- Gives a swinging stabiliser arm its bearing on an upright pin.
- Datum: the arm's centreline, measured along the pin, up positive.
- Arm: 50 square tube, wall 4, which can be bored through to suit.
- Pin: 19.95 in diameter, fixed in a lug above and a lug below.
- The lugs' inner faces are at +37.4 and −27.4. The arm must not drop or rattle between them.
- Load: up to 4.2 kN upward on a roller 0.34 m out, so about 1.4 kN m tilts the arm on its pin.
- Swung by hand through 74°, a few times a day. Mud and rain.
- 300 a year.

The tilting moment decides this piece. Two holes in a 4 mm tube wall would bear on the pin at two narrow edges and soon wear oval. A sleeve over the full height between the lugs spreads the 1.4 kN m along 64 mm. The peak pressure is then about 6 × 1.4 kN m/(20 × 64²) = 103 MPa, which is acceptable for a joint that turns by hand and rarely.

I turn it from S355, which welds to the arm without preheating. The outside is 29.9 mm, to slip into a 30 mm bore through the tube, and the wall is about 5 mm. The bore is turned 0.3 mm under size and reamed to 20 mm only after the sleeve is welded into the arm, for 0.05 mm of play on the pin; the welds' shrinkage would otherwise take that up. It is plugged while the arm is coated. The sleeve has no way in for grease, and mud and rain would rust the bare bore to the pin, so the pin goes in greased, and is drawn and greased again at each service.

The length leaves 0.8 mm between the lugs for coating and welding error. Whatever these don't use would let the arm drop and rattle, by up to 0.8 mm, which the brief forbids. Shim rings of 20 × 28 mm, up to 0.7 mm thick in all, therefore go on the pin under the sleeve, picked at assembly to leave only the 0.1 to 0.2 mm that the arm needs to turn. The ends have small chamfers, and the upper one passes the roller's upward thrust to the lug. The model shows the sleeve after reaming, with its bore at 20 mm.

CAD program (CadQuery, mm):

```python
"""Stabiliser sleeve."""

import cadquery as cq

STAB_LOW = -27
STAB_HIGH = 37
STAB_SLEEVE_D = 30
PIN_D = 20  # the bore is turned to 19.7, and reamed to this once the sleeve is welded into the arm

lead = 0.5

length = STAB_HIGH - STAB_LOW  # shim rings under the sleeve take up the rest of the lugs' gap

# the ends have lead-ins, outside and inside
result = (
    cq.Workplane("XY", origin=(0, 0, STAB_LOW))
    .circle((STAB_SLEEVE_D - 0.1) / 2)
    .circle(PIN_D / 2)
    .extrude(length)
    .faces("<Z or >Z")
    .edges()
    .chamfer(lead)
)
```
